Lead engineer to motor design: I need the rotating top of an outrunner that carries a drone's propeller. Zero is the face on which the propeller's hub sits; depths go down from there.

The hub is held by four M3 screws at ±6 and ±11 mm. A 10 mm shaft, with a head above your face, is pressed into the centre. The magnet ring, 65.6 mm bore and 68 mm outside, is bonded on with its top at 3.5 mm. The upper bearing's top is at 10 mm, with a 0.8 mm spring washer on its inner ring. The stator's core and its carrier reach up to 8 mm; the coils, between 21 and 30 mm radius, to 6.2 mm.

It turns at up to 6,500 rpm with 110 N of lift and 3 N m. The coils need cooling air, yet rain must not fall in from above. 18,000 a year.

Rain rules out the usual open spokes, so the top is a closed disc and the air has to leave sideways. Twelve channels, 8 mm wide and 3.5 mm deep, are milled into the underside. They open at the rim above the magnet ring, through a 2 mm high gap, and work as a radial fan that draws air up past the coils. That leaves a 1.5 mm roof over them, which is why I take 7075-T6.

Bore, hub and the ring's seat are turned in one set-up, so that magnets and shaft share an axis; the top follows in a second. The ring sits on a 65.54 mm spigot.

The disc is 5 mm thick over the coils, 1.2 mm clear of them. Inside the coils it thickens to 7 mm, tapped right through; the M3 screws engage 4 mm of it. They carry 3 N m / (4 × 12.5 mm) = 60 N each. A small hub reaches down to the spring washer at 9.2 mm and gives the shaft its grip.

CAD program (CadQuery, mm):

```python
"""Bell. Shut on top against rain. Its channels are a radial fan, which draws air in under the magnet ring and up between the coils.
z points up, and the face on which the propeller's hub sits, the brief's zero, lies at z = 43 (BELL_TOP)."""

import cadquery as cq

BOTH = (-1, 1)
POD_D = 68
SHAFT_D = 10
BEARING_W = 6
BEARING_Z = (14, 27)
PRELOAD_HIGH = 0.8  # a spring washer at its working height
STATOR_Z = (20, 35)
RING_Z, RING_BORE, BELL_TOP = (18.5, 39.5), 65.6, 43
FAN_Z, FAN_R, FAN_W, FAN_WAYS = (38, 41.5), 22, 8, 12  # channels under the bell's roof, which open above the magnet ring
HUB_SCREW_D = 3
HUB_SCREWS = [(6 * i, 11 * j) for i in BOTH for j in BOTH]

BELL_BOSS_Z = STATOR_Z[1] + 1
_HUB_Z = BEARING_Z[1] + BEARING_W + PRELOAD_HIGH
BELL_UNDER = [(6.7, _HUB_Z), (7.5, _HUB_Z + 0.8), (7.5, BELL_BOSS_Z), (16, BELL_BOSS_Z), (17.5, FAN_Z[0]), (RING_BORE / 2 - 0.03, FAN_Z[0]),
              (RING_BORE / 2 - 0.03, RING_Z[1]), (POD_D / 2, RING_Z[1]), (POD_D / 2, BELL_TOP - 1)]

bell = (
    cq.Workplane("XZ")
    .polyline([(SHAFT_D / 2, _HUB_Z), *BELL_UNDER, (POD_D / 2 - 1, BELL_TOP), (SHAFT_D / 2 + 0.5, BELL_TOP), (SHAFT_D / 2, BELL_TOP - 0.5)])
    .close()
    .revolve(360, (0, 0, 0), (0, 1, 0))
)

channels = (
    cq.Workplane("XY", origin=(0, 0, FAN_Z[0]))
    .polarArray((FAN_R + POD_D / 2) / 2, 0, 360, FAN_WAYS)
    .slot2D(POD_D / 2 - FAN_R + FAN_W, FAN_W)
    .extrude(FAN_Z[1] - FAN_Z[0])
)

result = (
    bell.cut(channels)
    .copyWorkplane(cq.Workplane("XY", origin=(0, 0, BELL_TOP)))
    .pushPoints(HUB_SCREWS)
    .hole(HUB_SCREW_D, BELL_TOP - BELL_BOSS_Z)
)
```
